At each end of a pool robot's main brush we need a part that joins tube, bearing and track wheel. The brush is also the shaft that drives one of the tracks.

Datum: the tube's end face, z outward along the axis.
- **Tube:** PVC, 48 mm outside, 44 inside, with two opposite inner keys, 3 mm wide and 2.5 high. It must flood and drain.
- **Chassis arm:** inner face at z 5.8. The brush enters its slot sideways; the slot is 22.8 mm wide.
- **Bearing sleeve:** z 6 to 23, bore 22.25 mm narrowing to 21.9.
- **Wheel:** hexagonal socket from z 24 to 37, 17.4 mm across flats narrowing to 17.1. A 4.2 mm thread-forming screw on the axis holds the wheel from outside.

Peak torque is 4.2 N m at 48 rpm, and the track pulls sideways with up to 130 N. It runs in pool water without grease. Make 60,000 a year.

Acetal makes a bearing that runs in water, and one moulding can be plug, journal and hexagon in line.

The plug reaches 45 mm into the tube. Its ribs stand 0.1 mm over the bore on the diameter, so it presses in without splitting the PVC. Two ribs straddle each key and carry the torque. At 4.2 N m each key takes about 100 N over 45 mm of length, or 1 MPa.

A 47 mm flange, 5 mm thick, stops against the tube and stays 0.8 mm clear of the arm. Four windows in it let water in and out.

The journal starts at 22 mm and narrows outward with the sleeve, which keeps 0.3 mm of play along its whole length. The hexagon is 13 mm long and follows the wheel's socket with 0.1 mm of play. At peak torque its faces see about 9 MPa. A cored hole takes the screw, with six small ones round it to keep the section thin.

The part in build123d (millimetres):

```python
"""Brush adapter."""

from math import cos, radians, sin, sqrt, tan
from build123d import *

DRAFT = 0.6
SIDES = (-1, 1)
PILOT = 3.3
TRACK_Y = 163.5
WHEEL_W = 29.5
BRUSH_LONG = 302
BRUSH_TUBE = 48
TUBE_WALL = 2
FLANGE_T = 5
JOURNAL_D = 22
SLEEVE_END = 174
HEX_AF = 17
PLUG_LONG = 45
PLUG_GRIP = 0.1
TUBE_KEY = (3, 2.5)
CUT = Mode.SUBTRACT


def polar(r, angle):
    return r * cos(radians(angle)), r * sin(radians(angle))


def rod(d, z0, z1, at=(0, 0), draft=0):
    """A round post or hole, d across at z0 and narrowing toward z1."""
    foot, high = Plane((*at, z0), x_dir=(1, 0, 0), z_dir=(0, 0, z1 - z0)), abs(z1 - z0)
    return Solid.make_cone(d / 2, d / 2 - high * tan(radians(draft)), high, foot) if draft else Solid.make_cylinder(d / 2, high, foot)


def pilot(z0, z1, at=(0, 0), d=PILOT):
    """A cored hole for a thread-forming screw, which enters at z0."""
    return rod(d + 0.1, z0, z1, at, DRAFT)


def outline(points, r=0):
    """A closed outline with its corners rounded by r, or each by its own."""
    corners, edges = [Vector(*p) for p in points], []
    radii, ends = r if isinstance(r, (list, tuple)) else [r] * len(points), []
    for k, (corner, radius) in enumerate(zip(corners, radii)):
        back, on = (corners[k - 1] - corner).normalized(), (corners[(k + 1) % len(corners)] - corner).normalized()
        half = radians(back.get_angle(on)) / 2
        middle = corner + (back + on).normalized() * (radius / sin(half) - radius) if radius else corner
        ends.append((corner + back * (radius / tan(half)), middle, corner + on * (radius / tan(half))))
    for k, arc in enumerate(ends):
        edges += [Edge.make_three_point_arc(*arc)] if radii[k] else []
        edges.append(Edge.make_line(arc[2], ends[(k + 1) % len(ends)][0]))
    return Wire(edges)


def inset(points, by):
    """The corners of an anticlockwise outline, moved in."""
    moved = []
    for k, p in enumerate(points):
        a, b = (Vector(*p) - Vector(*points[k - 1])).normalized(), (Vector(*points[(k + 1) % len(points)]) - Vector(*p)).normalized()
        shift = Vector(-a.Y - b.Y, a.X + b.X) * (by / (1 + a.dot(b)))
        moved.append((p[0] + shift.X, p[1] + shift.Y))
    return moved


def prism(points, z0, z1, r=0, draft=0, by=0):
    """An anticlockwise outline, set in by `by`, from z0 to z1 and narrowing toward z1."""
    radii = r if isinstance(r, (list, tuple)) else [r] * len(points)

    def ring(z, more):
        return outline([(*p, z) for p in inset(points, more)], [max(v - more, 0.3) if v > 0 else more - v if v else 0 for v in radii])

    if not draft:
        return Solid.extrude(Face(ring(z0, by)), (0, 0, z1 - z0))
    return Solid.make_loft([ring(z0, by), ring(z1, by + abs(z1 - z0) * tan(radians(draft)))], ruled=True)


def slab(x0, x1, y0, y1, z0, z1, r=0, draft=0, by=0):
    """A block with round corners, as given at z0 and narrowing toward z1."""
    (x0, x1), (y0, y1) = sorted((x0, x1)), sorted((y0, y1))
    return prism([(x0, y0), (x1, y0), (x1, y1), (x0, y1)], z0, z1, r, draft, by)


def turned(profile):
    """A body of revolution about z from its half section."""
    return Solid.revolve(Face(outline([(r, 0, z) for r, z in profile])), 360, Axis.Z)


def hexagon(flats, x=0, y=0, turn=0):
    return [(x + u, y + v) for u, v in (polar(flats / sqrt(3), turn + 60 * k) for k in range(6))]


def tube_plug(d, flange, thick, hub):
    """A plug whose ribs press into the tube, on each side of its keys and across them, and a flange with windows that flood and drain the roller."""
    r, (wide, deep) = d / 2 - TUBE_WALL, TUBE_KEY
    crest_r, body = r + PLUG_GRIP / 2, r - deep - 0.2
    crests = turned([(0, 0), (crest_r, 0), (crest_r, 3 - PLUG_LONG), (crest_r - 1, -PLUG_LONG), (0, -PLUG_LONG)])
    ribs = [*(slab(-d, d, s * (wide / 2 + 0.05), s * (wide / 2 + 2.05), 0, -PLUG_LONG) for s in SIDES), slab(-1.2, 1.2, -d, d, 0, -PLUG_LONG)]
    with BuildPart() as plug:
        add([rod(2 * body, 0, -PLUG_LONG), *(rib & crests for rib in ribs), rod(flange, 0, thick, draft=DRAFT)])
        fillet(plug.faces().sort_by(Axis.Z)[-1].edges(), 1.2)
        add([rod(2 * body - 5, 0, -PLUG_LONG, draft=-DRAFT), rod(flange - 5, min(thick, 3), thick + 1, draft=-DRAFT)], mode=CUT)
        add([slab(hub / 2 + 1.2, r - 1.4, -d / 10, d / 10, 0, 3, 1.2).rotate(Axis.Z, a) for a in range(45, 360, 90)], mode=CUT)
    return plug.part


neck, end = SLEEVE_END + 1 - BRUSH_LONG / 2, TRACK_Y + WHEEL_W - 5 - BRUSH_LONG / 2
with BuildPart() as adapter:
    add(tube_plug(BRUSH_TUBE, BRUSH_TUBE - 1, FLANGE_T, JOURNAL_D))
    add([rod(JOURNAL_D, 3, neck, draft=DRAFT), prism(hexagon(HEX_AF + 0.3), neck, end, 1, DRAFT)])
    add(rod(JOURNAL_D - 6, 0, neck - 3, draft=DRAFT), mode=CUT)
    add([pilot(end, neck), *(rod(3.8, end, neck, polar(6, 60 * k), DRAFT) for k in range(6))], mode=CUT)

result = adapter.part
```
